At the end of a robot's waist travel a steel dog runs into a pad, and this is the pad. There is one on each side of the dog, so 400 a year.

It lies in a ring-shaped groove between radii of 51 and 70 mm, 21 mm deep and closed by a flat hub. Through the hub runs a slot for the dog's neck, 10 mm wide, which reaches to 52 degrees. Measured about the waist axis, the dog's flat face rests at 22 degrees. The groove ends in a half round of 9.5 mm radius, centred at 160 degrees. The pad must reach from the one to the other and stay put when the dog leaves it.

It has to bear the drive's peak of 304 N m again and again. A runaway at full speed with full load brings about 326 J. The motor's brake is closed by then, and holds 256 N m at the waist. The groove is greased and shut in; nobody sees the pad between overhauls.

Energy needs volume and stroke, so the pad uses the groove's whole length: 138 degrees, or 146 mm at the middle radius. The peak torque pushes with 304 / 0.0605 = 5.0 kN, which rules out soft rubber. I take polyurethane of 60 Shore D and mill the pad from sheet, as 400 a year hardly pay for a mould.

Polyurethane doesn't shrink in volume, so it needs room to swell. The pad is 15.2 mm wide in a 19 mm groove, and 20 thick in 21 of depth. Squeezed by a quarter of its length, its section grows from 304 to 405 mm², and the groove's 399 is then full. That ends the stroke. The dog's face is then at 56.5 degrees and has covered the hub's slot, so the pad can't escape there.

The far end is a round head that fills the groove's end. It can be glued there while the rest slides, and 5 mm radii ease the neck. By estimate the pad takes 237 J, so a full-speed run-in is covered only if the brake helps. The other 89 J, over a stroke of 34.5 degrees or 0.60 rad, ask 148 N m of the brake's 256. With the brake closed the run-in is covered; with a brake that fails it isn't.

The part in FreeCAD (millimetres):

```python
"""J1 stop pad. The z axis is the waist's; the flat face is drawn at angle 0, and lies at 22 degrees in the groove."""

import math
import FreeCAD as App
import Part
from FreeCAD import Vector

PAD_FILL = 0.8
PAD_NECK = 5

bed = (51, 70, 21)
pad = 138


def polar(r, angle):
    return Vector(r * math.cos(math.radians(angle)), r * math.sin(math.radians(angle)), 0)


inner, outer, depth = bed
middle, half = (inner + outer) / 2, (outer - inner) / 2
pad_thickness = depth - 1
head = polar(middle, pad)


def neck(r, centre_r):
    """The fillet between the side of radius r and the head: the angle where it starts, its arc and its end on the head."""
    reach = half + PAD_NECK
    cosine = (middle**2 + centre_r**2 - reach**2) / (2 * middle * centre_r)
    angle = pad - math.degrees(math.acos(cosine))
    centre = polar(centre_r, angle)
    start = polar(r, angle)
    end = head + (centre - head) * (half / reach)
    towards = (start + end) * 0.5 - centre
    mid = centre + towards * (PAD_NECK / towards.Length)
    return angle, Part.Arc(start, mid, end), end


def stop_pad_outline():
    r_in, r_out = middle - PAD_FILL * half, middle + PAD_FILL * half
    angle_in, neck_in, end_in = neck(r_in, r_in - PAD_NECK)
    angle_out, neck_out, end_out = neck(r_out, r_out + PAD_NECK)
    edges = [
        Part.LineSegment(polar(r_in, 0), polar(r_out, 0)),
        Part.Arc(polar(r_out, 0), polar(r_out, angle_out / 2), polar(r_out, angle_out)),
        neck_out,
        Part.Arc(end_out, head + polar(half, pad + 90), end_in),  # the head fills the groove's end
        neck_in,
        Part.Arc(polar(r_in, angle_in), polar(r_in, angle_in / 2), polar(r_in, 0)),
    ]
    return Part.Face(Part.Wire([e.toShape() for e in edges]))


result = stop_pad_outline().extrude(Vector(0, 0, pad_thickness))
Part.show(result)
```
